A magnetic encoder sits behind a motor's rear shield, and its board must be held square to and centred on a turning magnet. Design the body that does this. Zero is the shield's rear face.

The shield has a 22 mm centre bore and two M3 threads on a 58 mm circle. A hub 14 mm across turns inside, and its magnet's face is at 18. The board is 42 across and 1.6 thick, with four holes on a 36 circle; its underside, which carries the sensor, belongs at 20.5. The sensor may be 0.3 off the axis.

A cap 42 mm across and 6 mm high covers the board. Four 2.2 x 13 tapping screws pass through cap and board into your part. Up to 6 behind zero a spigot of 66 bore surrounds the space; beyond that there are 70 mm.

The air inside may reach 100 C, and the motor vibrates. We build 20,000 a year.

This is a cup with posts and ears that has to hold its shape at 100 C, so I mould it in PBT-GF30. It draws straight off its foot, without slides.

A pilot 21.9 across and 2 long centres it in the shield. Its play in the bore moves the case by 0.05 at most, and leaves the rest of the sensor's 0.3 to the board's holes. Two ears, 3 thick, take the M3 screws and reach 32.5 from the axis, inside the 66 bore.

The cup is 46.5 across, with walls that taper from 2.2 mm at the floor to 1.6 at the rim. An opening of 17.9 in the floor clears the turning hub by almost 2 mm.

Four posts end at 20.5 and set the gap of 2.5 between magnet and board. Each is tied to the wall, so vibration cannot rock it. Their 1.8 mm pilot holes are 7 deep, and the tapping screws go in 5.4. The rim rises to 23.5, 1.4 above the board, and shields its edge.

CAD program (build123d, mm):

```python
"""Encoder case."""

from math import cos, radians, sin, tan
from build123d import *

CLEAR = {3: 3.4, 4: 4.5, 5: 5.5}
CENTRE_BORE = 22
ENCODER_CIRCLE = 58
CASE_D, CASE_WALL, CASE_H, CASE_PILOT_L, CASE_EAR_D, CASE_EAR_T = 46.5, 2, 23.5, 2, 7, 3
BOARD_Z = 20.5
BOARD_CIRCLE = 36
POST_D, POST_PILOT, POST_PILOT_L = 5, 1.8, 7


def turn(point, angle):
    """A point turned about the origin; a corner radius goes with it."""
    x, y, a = point[0], point[1], radians(angle)
    return (x * cos(a) - y * sin(a), x * sin(a) + y * cos(a), *point[2:])


def circle_of(d, count, start=0):
    return [turn((d / 2, 0), start + 360 * k / count) for k in range(count)]


def lean(height, angle):
    return height * tan(radians(angle))


def outline(corners, plane=Plane.XY):
    """A closed outline through (x, y) or (x, y, corner radius)."""
    with BuildSketch(plane) as sketch:
        Polygon(*[c[:2] for c in corners], align=None)
        for x, y, radius in (c for c in corners if len(c) > 2):
            fillet(sketch.vertices().sort_by_distance((x, y, 0))[0], radius)
    return sketch.sketch


def section(corners):
    """Half of a round piece, as (radius, z)."""
    return outline(corners, Plane.XZ)


def discs(points, d, plane):
    with BuildSketch(plane) as sketch:
        with Locations(*points):
            Circle(d / 2)
    return sketch.sketch


def level(z):
    return Plane.XY.offset(z)


ENCODER_SCREWS, BOARD_SCREWS = circle_of(ENCODER_CIRCLE, 2), circle_of(BOARD_CIRCLE, 4)

outer, inner, pilot = CASE_D / 2, CASE_D / 2 - CASE_WALL, CENTRE_BORE / 2 - 0.05
slope = lean(CASE_H, 0.75)
with BuildPart() as case:
    revolve(section([(pilot - CASE_WALL, -CASE_PILOT_L), (pilot - 0.4, -CASE_PILOT_L), (pilot, 0.4 - CASE_PILOT_L), (pilot, 0), (outer, 0), (outer - slope, CASE_H),
                     (inner + 0.1, CASE_H), (inner + 0.1 - slope, CASE_WALL, 0.8), (pilot - CASE_WALL + 0.1, CASE_WALL)]), Axis.Z)
    with BuildSketch():
        with PolarLocations((outer + ENCODER_CIRCLE / 2) / 2 + 0.5, 2):
            Rectangle(ENCODER_CIRCLE / 2 - outer + 1, CASE_EAR_D)
        with Locations(*ENCODER_SCREWS):
            Circle(CASE_EAR_D / 2)
        with PolarLocations(outer, 2):
            Rectangle(CASE_WALL, CASE_EAR_D)
        with Locations(*ENCODER_SCREWS):
            Circle(CLEAR[3] / 2, mode=Mode.SUBTRACT)
    extrude(amount=CASE_EAR_T)
    # Posts for the board, each tied to the wall
    with BuildSketch(level(BOARD_Z)):
        with Locations(*BOARD_SCREWS):
            Circle(POST_D / 2 - 0.3)
        with PolarLocations(inner - 1, 4):
            Rectangle(3.5, POST_D - 1.4)
    extrude(amount=CASE_WALL - BOARD_Z, taper=-0.75)
    extrude(discs(BOARD_SCREWS, POST_PILOT, level(BOARD_Z)), amount=-POST_PILOT_L, taper=0.5, mode=Mode.SUBTRACT)

result = case.part
```
